- Purpose: a small bracket for a toy construction kit, used twice on one vehicle. All bolts are M3.5.
- Steering: a vertical bolt fixes it to a seat below. The toy steering wheel, the middle of whose rim runs 7.4 mm from its axis, bears on an upright face 7.1 mm behind that bolt's axis, held by a horizontal bolt through the face. A finger may push the wheel with 10 N along its axis.
- The vertical bolt is 12 mm long with a head 2.3 mm high. It must go in straight from above and be turned by a screwdriver with a 3 mm shank, also from above.
- Battery box: a vertical bolt fixes the bracket to the floor. The box bears on an upright face 7.9 mm outboard of that bolt's axis, with its own bolt 7.1 mm above the floor. The box weighs 65 g and has a second support.
- Other builds run a 3.5 mm axle through it, held at two points.
- Indoors, in children's hands; 60,000 a year.

An axle held at two points calls for two parallel legs, so the bracket is a U. It is folded from DC01 strip, 0.8 mm thick and 12 mm wide, in a progressive die, then tumbled and powder coated.

The vertical steering bolt sets the width. With its head it is 14.3 mm long and must stand between the legs before it drops into the lower one. They are 14.6 mm apart inside, 16.2 mm outside. The upper leg's hole lies directly above the bolt and lets the screwdriver through.

The same width serves the battery box. The outer face is 8.1 mm from the centre hole, and the 0.2 mm beyond the 7.9 mm asked for is taken up by the bolt's play in a 4.2 mm hole.

Leg holes are 7.1 mm from the web's outer face, as both uses need. A 10 N push on the steering wheel's centre acts 7.7 mm above the lower leg's middle: 77 / 0.83 = 93 MPa at the leg's hole, under the 140 MPa where this steel may begin to yield. At the top of the rim the same push would give 182 MPa and may bend the leg. DC01 thus misses the need there, and the strip must change to HC260LA, which yields at no less than 240 MPa. It stays 0.8 mm thick: 1 mm sheet would leave 14.2 mm between the legs, too little for the bolt.

CAD program (build123d, mm):

```python
"""Small U-bracket. Z = 0 is the web's outer face and the legs rise along +Z, as at the battery box; at the steering it lies on its side, with +Z to the front."""

from build123d import *

HOLE = 4.2
STRIP_W = 12
SHEET = 0.8
BEND_R = 0.8
EDGE = 7.1  # from the outside of a bend to the first hole
SMALL_U_HALF = 8.1
BOTTOM = (Align.CENTER, Align.CENTER, Align.MIN)
SMALL_U_BRACKET = (SMALL_U_HALF, (0,), (EDGE,))


def bent_strip(half, web_holes, leg_holes):
    with BuildPart() as strip:
        with BuildSketch(Plane.YZ) as section:
            Rectangle(2 * half, leg_holes[-1], align=(Align.CENTER, Align.MIN))
            fillet(section.vertices().group_by(Axis.Y)[0], BEND_R + SHEET)
            with Locations((0, SHEET)):
                RectangleRounded(2 * (half - SHEET), 2 * leg_holes[-1], BEND_R, align=(Align.CENTER, Align.MIN), mode=Mode.SUBTRACT)
        extrude(amount=STRIP_W / 2, both=True)
        for face in (half - SHEET, -half):
            with BuildSketch(Plane.XZ.offset(face)):
                with Locations((0, leg_holes[-1])):
                    Circle(STRIP_W / 2)
            extrude(amount=SHEET)
        with BuildSketch(Plane.XZ):
            with Locations(*[(0, z) for z in leg_holes]):
                Circle(HOLE / 2)
        extrude(amount=half, both=True, mode=Mode.SUBTRACT)
        for y in web_holes:
            with Locations((0, y, 0)):
                Cylinder(HOLE / 2, SHEET, align=BOTTOM, mode=Mode.SUBTRACT)
    return strip.part


result = bent_strip(*SMALL_U_BRACKET)
```
